Fingers, dust and stray screws must stay out of an upright ball screw axis. This is the cover for its left flank, and two limit switches must look through it.

Datum: the corner of the axis's base at the motor end, on its underside; x along the base, z away from its underside. The base is 455 long, and its flat edge has M3 threads at x 21, 227.5 and 434, z 6. Two more, at x 157 and 379, z 6, take the switches, which sit on the cover's outside.

Each switch's sensing head is 7.5 across, 15 above its screw, and stands 1.5 proud of the switch's back. It must sense steel guide blocks that pass 1 mm inside the plane of the base's edge, between z 16 and 28. A moving plate passes at z 68.

No load but a knock. Thirty a year.

A flat piece does the job, laser-cut from 1.5 mm DC01 and powder coated. Nothing needs bending.

The thickness follows from the switches. Their heads stand 1.5 mm proud, so through a 1.5 mm sheet they end level with its inner face, 1 mm from the passing blocks. A thicker sheet would move them away from what they sense.

Each head gets a 12 mm hole at z 21, in the height of the blocks, with over 2 mm of air round it. Five 3.4 mm holes at z 6 take three cover screws and the two switch screws.

The sheet runs from x 0.5 to 454.5, just short of the base at both ends. It reaches z 64, which closes most of the flank and stays 4 mm below the moving plate.

CAD program (CadQuery, mm):

```python
"""Z left sheet."""

import cadquery as cq

CLEAR = {3: 3.4, 4: 4.5, 5: 5.5, 6: 6.6, 8: 9}
SHEET = 1.5
Z_MODULE_L = 455
MODULE_T = 12
SIDE_SHEET_H = 64
Z_LIMIT_X = (157, 379)
LIMIT_REACH = 15
SHEET_SCREW_X = (21, 48, 140, 180)  # from each end; Z has only the first, and one in the middle

switches = True

screw_x = (SHEET_SCREW_X[0], Z_MODULE_L / 2, Z_MODULE_L - SHEET_SCREW_X[0])

sheet = (
    cq.Workplane("XY")
    .box(Z_MODULE_L - 1, SHEET, SIDE_SHEET_H - 0.5, centered=False)
    .translate((0.5, -SHEET, 0.5))
    .faces("<Y")
    .workplane(origin=(0, 0, 0))
    .pushPoints([(x, MODULE_T / 2) for x in screw_x])
    .hole(CLEAR[3])
)
if switches:
    sheet = (
        sheet.faces("<Y")
        .workplane(origin=(0, 0, 0))
        .pushPoints([(x, MODULE_T / 2) for x in Z_LIMIT_X])
        .hole(CLEAR[3])
        .faces("<Y")
        .workplane(origin=(0, 0, 0))
        .pushPoints([(x, MODULE_T / 2 + LIMIT_REACH) for x in Z_LIMIT_X])
        .hole(12)
    )

result = sheet
```
